The camera of an underwater vehicle looks out through a flat port that keeps 50 m of water out. Crews knock it against walls and will replace it themselves when it is scratched.

- Seat: a 50.2 mm bore in an anodised aluminium bezel, with a flat shoulder behind. The shoulder is the datum; its opening is 40 mm.
- An O-ring of 2 mm cord lies in a groove in that bore, 2.7 mm wide and centred 4 mm ahead of the shoulder. It seals on the port's rim.
- A screwed ring with a 43 mm opening holds the port from the front. It can clamp anything from 7.5 to 9 mm thick.
- Pressure: 0.5 MPa from the front.
- The view must be clear over the whole 40 mm opening.
- 120 a year, plus spares.

A port that gets knocked should be tough before it is hard, so I choose cast acrylic over glass. It scratches sooner, but it is cheap to replace and can be polished again.

It is a plain disc of 50 mm diameter and 8 mm thickness. Taken as freely supported on the 40 mm opening, the stress in the middle is 1.26 × 0.5 × (20/8)² = 4 MPa, low enough for acrylic under lasting load. The pressure pushes the disc on to its shoulder, so the front ring only has to hold it in place.

The thickness also puts the O-ring's groove at mid-rim, with 1.85 mm of straight rim on either side of it.

Both edges have a 0.8 mm chamfer. It leads the disc past the O-ring without cutting it, and takes away the sharp edge where acrylic chips.

The disc is turned from rod and faced on both sides, then polished for the view.

CAD program (build123d, mm):

```python
"""Window."""

from build123d import *

WINDOW_D = 50
WINDOW_T = 8


def half_section(*corners):
    """Sketch of a turned piece. A corner is (diameter, z), with a third size for a chamfer, or (diameter, z, "R", radius)."""
    with BuildSketch() as half:
        with BuildLine():
            Polyline(*[(c[0] / 2, c[1]) for c in corners], close=True)
        make_face()
        for diameter, z, *edge in corners:
            if edge:
                corner = half.vertices().sort_by_distance((diameter / 2, z, 0))[0]
                fillet(corner, edge[1]) if edge[0] == "R" else chamfer(corner, edge[0])
    return Plane.XZ * half.sketch


with BuildPart() as window:
    revolve(half_section((0, 0), (WINDOW_D, 0, 0.8), (WINDOW_D, WINDOW_T, 0.8), (0, WINDOW_T)), Axis.Z)

result = window.part
```
